Datum: wrist pivot, X forward, Y up, Z to the right.
- The housing hangs on a palletizer's arm and carries the drive that turns the tool. Its mass counts against the payload.
- Arm end: 110 mm wide, with a stub each side for a taper roller bearing 40 × 68 × 19, locknut and seal.
- Reducer: vertical axis at X = 220, seat facing down at Y = −172.5, pilot 150, eight M8 on 175.
- Motor above it: 130 mm square, 190 tall, seat at Y = −124, pilot 110, four M8 on 145.
- Levelling link: stud at (214, 180) on a face at Z = 130, with a 45 mm spigot and M16 screw. It pulls or pushes with up to 7.5 kN at Z = 170.
- Hose plate: two M8 at X = 284, Z = 105, Y = 85 and 135.
- Gauge pin: 6 mm, upright at X = 128, Z = 0. With the tool at its zero angle, it slides down through the housing and the reducer's flange into the tool flange.
- Tool load 1,080 N down and 1,700 N outward; oil inside, dust outside; 400 a year.

Low mass and a shape with seats on five sides point to an aluminium casting. A356 is sand cast on its side, with a core between the ears, and comes from the foundry aged to T6.

Two ears straddle the arm with 4 mm free on each side and reach out to Z = ±107, which gives each bearing, nut, seal and cap its depth. A thick ring round the tool axis takes the reducer from below and the motor from above. The motor's seat is back-faced through the bore from the reducer's side, so both pilots line up.

A mast 42 mm thick rises on the right to the link's stud. The link acts 170 mm off the middle plane, a twist of 7,500 × 0.17 = 1,275 N·m, so a wall ties the right ear to the mast. It leaves 15 mm beside the motor. An oil plug sits on the front.

The model, in CadQuery:

```python
"""Wrist housing."""

import math
import cadquery as cq


def polar(length, angle):
    return length * math.cos(math.radians(angle)), length * math.sin(math.radians(angle))


FLANGE_OUT, FLANGE_DOWN = 220, 251.5
FRONT_LEVER = polar(280, 40)
DRAFT, STOCK, LEAD_IN = 1.5, 4, 0.8
PILOT_PLAY = 0.12
SEAT_FIT = 0.06  # the cup's press fit, drawn a little full: the seat is machined to P7, 0.021 to 0.051 under 68
PITCH = {3: 0.5, 4: 0.7, 5: 0.8, 6: 1, 8: 1.25, 10: 1.5, 12: 1.75, 14: 1.5, 16: 2, 20: 2.5, 24: 3}  # M14 is the oil plugs' fine thread
FIXTURE_D = 8  # holes by which a casting is screwed down for machining
PLUG_M, PLUG_HEAD, PLUG_L = 14, 19, 12  # DIN 908
MOTOR_LENGTH, MOTOR_PILOT = 190, 110
MOTOR_BOLTS = (145, 4, 45)  # circle, count, phase
GEAR_LENGTH, GEAR_FLANGE, GEAR_FLANGE_TOP, GEAR_PILOT = 68, 196, 52, 150
GEAR_CASE_BOLTS = (175, 8, 22.5)
RECESS = 5  # every carrier sits so deep in what it is bolted to
STUD_D, STUD_SCREW = 45, 16
PIVOT_OUTER, PIVOT_WIDTH, PIVOT_NUT_H, PIVOT_CAP = 68, 19, 9, 8  # 32008
SEAL_D, SEAL_W = 62, 7
NUT_IN_CAP, CAGE_ROOM, SEAL_LIP = 1, 4, 4  # the nut stands in the cap's hollow; Ca, free behind a cup; the ledge that stops a seal
FORK_GAP, FORK_FACE = 59, 107  # half widths
EYE_W = 64
EYE_GAP = 8
STUD_SPIGOT = 11
ROCKER_Z = 246
ROCKER_BOSS_W = 36
MAST_Z = ROCKER_Z - ROCKER_BOSS_W - EYE_W - 2 * EYE_GAP
NOSE_R = 50
ROCKER_BOSS_R = 40
TOOL_FLANGE_T = 32
WRIST_GEAR_Y = -FLANGE_DOWN + TOOL_FLANGE_T - RECESS
WRIST_UNDER, WRIST_SEAT, WRIST_R = WRIST_GEAR_Y + GEAR_FLANGE_TOP, -124, 116
WRIST_EAR = [(0, 0, 58), (78, -142, 24), (200, -150, 18), (200, -128, 18), (146, -34, -60)]
WRIST_WALL = [(20, -20, 30), (84, -134, 24), (200, -140, 20), (200, 10, 20), (116, 30, -60)]  # ties the right ear to the mast
WRIST_WEB = [(80, -148, 14), (135, -148, 14)]
MAST = [(190, -148, 20), (250, -148, 20), (*FRONT_LEVER, 47), (-130, 40, -300)]
MAST_IN, WRIST_EAR_Z, WRIST_WALL_Z = 84, 99, 104
WRIST_PLUG_Y, WRIST_SEAT_R = -145, 82
WRIST_MASTER, WRIST_MASTER_D = 92, 6  # the gauge pin's hole: its distance behind the tool axis, and its diameter
WRIST_REST = [(FLANGE_OUT - 18, -149, 17), (FLANGE_OUT + 18, -149, 17)]  # the flat that it lies on for machining
EAR_FIXTURE = [(55, -80), (90, -120), (228, 0)]
MAST_PAD, MAST_SCREWS = (284, 110, 90), (85, 135)  # the hose bracket's seat: face, middle, height; its screws
WAYS = {"+Z": (0, 0, 0), "-Z": (180, 0, 0), "+Y": (-90, 0, 0), "-Y": (90, 0, 0), "+X": (0, 90, 0)}


def at(x, y, z, out="+Z"):
    """A place on a face, with its own Z pointing out of the metal."""
    return cq.Location((x, y, z), WAYS[out])


def both_sides(x, y, half):
    return [at(x, y, half), at(x, y, -half, "-Z")]


def ring(place, circle, count, phase):
    return [place * cq.Location((*polar(circle / 2, phase + 360 * k / count), 0)) for k in range(count)]


def oblong(width, length, r, x=0, y=0):
    return [(x + sx * (width / 2 - r), y + sy * (length / 2 - r), r) for sx, sy in ((1, -1), (1, 1), (-1, 1), (-1, -1))]


def belt(circles, z=0, inset=0):
    """The outline of arcs and tangents round circles."""
    wheels = [(cq.Vector(x, y, z), r - inset) for x, y, r in circles]
    if len(wheels) == 1:
        return cq.Wire.makeCircle(wheels[0][1], wheels[0][0], cq.Vector(0, 0, 1))
    spans = list(zip(wheels, wheels[1:] + wheels[:1]))
    normals = [math.degrees(math.atan2((b - a).y, (b - a).x) - math.acos((ra - rb) / (b - a).Length)) for (a, ra), (b, rb) in spans]
    edges = []
    for k, ((a, ra), (b, rb)) in enumerate(spans):
        come, go = normals[k - 1], normals[k]
        turn = (go - come) % 360 if ra > 0 else -((come - go) % 360)
        if ra:
            edges.append(cq.Edge.makeThreePointArc(*(a + cq.Vector(*polar(ra, come + turn * part)) for part in (0, 0.5, 1))))
        edges.append(cq.Edge.makeLine(a + cq.Vector(*polar(ra, go)), b + cq.Vector(*polar(rb, go))))
    return cq.Wire.assembleEdges(edges)


def lean(height):
    return abs(height) * math.tan(math.radians(DRAFT))


def pad(circles, root, top, edge=0):
    """A cast pad that narrows by the draft from root to top, where its edge is rounded."""
    solid = cq.Workplane(obj=cq.Solid.makeLoft([belt(circles, root), belt(circles, top, lean(top - root))], True))
    return solid.edges(">Z" if top > root else "<Z").fillet(edge) if edge else solid


def slab(circles, low, high, edge=0, parting=0):
    """A cast body that narrows both ways from the parting."""
    solid = cq.Workplane(obj=cq.Solid.makeLoft([belt(circles, z, lean(z - parting)) for z in (low, parting, high)], True))
    return solid.edges("<Z or >Z").fillet(edge) if edge else solid


def blend(body, radius, feature):
    """Adds a feature, and fillets the corners that it makes with the body."""
    old = cq.Compound.makeCompound(body.edges().vals() + feature.edges().vals())

    def is_new(edge):
        return cq.Vertex.makeVertex(*edge.positionAt(0.5).toTuple()).distance(old) > 0.001

    return body.union(feature).edges().filter(is_new).fillet(radius)


def spun(profile):
    """A round piece, from points of radius and z."""
    return cq.Workplane("XZ").polyline(profile).close().revolve(360, (0, 0, 0), (0, 1, 0))


def placed(places, tool):
    return cq.Workplane().newObject([tool.val().moved(place) for place in places])


def spot_face(places, d, height=3 * STOCK):
    return placed(places, cq.Workplane().circle(d / 2).extrude(height))


def drill(places, d, depth):
    return placed(places, cq.Workplane().circle(d / 2).extrude(-depth))


def tap(places, m, depth, drilled=None):
    """A blind thread, with the tap drill three pitches deeper."""
    core, floor = (m - PITCH[m]) / 2, drilled or depth + 3 * PITCH[m]
    return placed(places, spun([(0, 0), (m / 2, 0), (m / 2, -depth), (core, -depth), (core, -floor), (0, -floor - core * math.tan(math.radians(20)))]))


def bore(places, *steps):
    """A stepped seat of (diameter, depth) with a lead-in at its mouth."""
    mouth = steps[0][0] / 2
    profile, top = [(0, 0), (mouth + LEAD_IN, 0)], LEAD_IN
    for d, depth in steps:
        profile += [(d / 2, -top), (d / 2, -depth)]
        top = depth
    return placed(places, spun([*profile, (0, -top)]))


def back_face(place, d, hole_d, height=16):
    """A seat and its lead-in that are cut through their own bore, from the far side."""
    return placed([place], spun([(0, -LEAD_IN), (hole_d / 2, -LEAD_IN), (hole_d / 2 + LEAD_IN, 0), (d / 2, 0), (d / 2, height), (0, height)]))


SEAT_DEPTH = PIVOT_CAP - NUT_IN_CAP + PIVOT_NUT_H + PIVOT_WIDTH
SEAL_DEPTH = SEAT_DEPTH + CAGE_ROOM + SEAL_W
WRIST_MOTOR_SEAT, WRIST_GEAR_SEAT = at(FLANGE_OUT, WRIST_SEAT, 0, "+Y"), at(FLANGE_OUT, WRIST_UNDER, 0, "-Y")
WRIST_PLUG_SEAT = at(FLANGE_OUT + WRIST_R - 3, WRIST_PLUG_Y, 0, "+X")
MAST_HOLES = [at(MAST_PAD[0], y, (MAST_IN + MAST_Z) / 2 - 2, "+X") for y in MAST_SCREWS]


def wrist_housing_body():
    face, middle, height = MAST_PAD
    gear_seat = cq.Workplane(cq.Plane(WRIST_GEAR_SEAT))
    motor_seat = cq.Workplane(cq.Plane(WRIST_MOTOR_SEAT))
    body = (
        gear_seat.workplane(offset=-1)
        .circle(WRIST_R)
        .extrude(-(WRIST_SEAT - WRIST_UNDER - 3))
        .edges("%CIRCLE")
        .fillet(4)
        .union(gear_seat.workplane(offset=-5).circle(GEAR_FLANGE / 2).extrude(5 + STOCK, taper=DRAFT))
        .union(motor_seat.workplane(offset=-5).circle(WRIST_SEAT_R).extrude(5 + STOCK, taper=DRAFT))
    )
    motor_room = motor_seat.circle(WRIST_SEAT_R + 6).extrude(MOTOR_LENGTH)
    for s in (1, -1):
        body = body.union(pad(WRIST_EAR, s * FORK_GAP, s * WRIST_EAR_Z, 8).cut(motor_room))
        body = blend(body, 6, pad([(0, 0, NOSE_R - 2)], s * (WRIST_EAR_Z - 10), s * (FORK_FACE + STOCK), 5))
    body = (
        body.union(pad(WRIST_REST, 12 - WRIST_R, -WRIST_R - 1))
        .union(slab(WRIST_WEB, -FORK_GAP - 5, FORK_GAP + 5))
        .union(slab(MAST, MAST_IN, MAST_Z - 4, 8, MAST_IN + 10))
        .union(slab(WRIST_WALL, MAST_IN - 4, WRIST_WALL_Z, 6, MAST_IN + 10))
    )
    body = blend(body, 3, pad([(*FRONT_LEVER, ROCKER_BOSS_R - 6)], MAST_Z - 12, MAST_Z + STOCK))
    return blend(body, 4, slab(oblong(40, height, 8, face + STOCK - 20, middle), MAST_IN + 3, MAST_Z - 7, 3, MAST_IN + 10))


def make_wrist_housing():
    motor_bore = MOTOR_PILOT + PILOT_PLAY / 2
    fork_faces = both_sides(0, 0, FORK_FACE)
    stud_seat = [at(*FRONT_LEVER, MAST_Z)]
    return (
        wrist_housing_body()
        # the reducer's and the motor's seats
        .cut(spot_face([WRIST_GEAR_SEAT], GEAR_FLANGE + 2))
        .cut(bore([WRIST_GEAR_SEAT], (GEAR_PILOT + PILOT_PLAY / 2, GEAR_LENGTH - GEAR_FLANGE_TOP + 2), (motor_bore, WRIST_SEAT - WRIST_UNDER + STOCK)))
        .cut(tap(ring(WRIST_GEAR_SEAT, *GEAR_CASE_BOLTS), 8, 19))
        .cut(back_face(WRIST_MOTOR_SEAT, 2 * WRIST_SEAT_R + 8, motor_bore))
        .cut(tap(ring(WRIST_MOTOR_SEAT, *MOTOR_BOLTS), 8, 16))
        # both ears of the fork, each for a seal, a bearing, its locknut and a cap
        .cut(spot_face(fork_faces, 2 * NOSE_R))
        .cut(bore(fork_faces, (PIVOT_OUTER - SEAT_FIT, SEAT_DEPTH), (SEAL_D, SEAL_DEPTH), (SEAL_D - 2 * SEAL_LIP, FORK_FACE - FORK_GAP + 1)))
        # the socket of the stud, with the hole for its screw
        .cut(spot_face(stud_seat, 2 * ROCKER_BOSS_R))
        .cut(bore(stud_seat, (STUD_D, STUD_SPIGOT + 1)))
        .cut(drill(stud_seat, STUD_SCREW, MAST_Z - MAST_IN))
        # the hose bracket's seat
        .cut(
            cq.Workplane(origin=(MAST_PAD[0], MAST_PAD[1], MAST_Z - 20))
            .box(2 * STOCK, MAST_PAD[2] + 4, 60, centered=(False, True, True))
        )
        .cut(tap(MAST_HOLES, 8, 16))
        .cut(spot_face([WRIST_PLUG_SEAT], PLUG_HEAD + 5))
        .cut(tap([WRIST_PLUG_SEAT], PLUG_M, PLUG_L + 3, WRIST_R - 50))  # the oil is filled and sucked out here
        .cut(drill([WRIST_GEAR_SEAT * cq.Location((-WRIST_MASTER, 0, 0))], WRIST_MASTER_D, WRIST_SEAT - WRIST_UNDER))
        .cut(drill([place for x, y in EAR_FIXTURE for place in both_sides(x, y, MAST_Z)][:-1], FIXTURE_D, MAST_Z - FORK_GAP))
    )


result = make_wrist_housing()
```
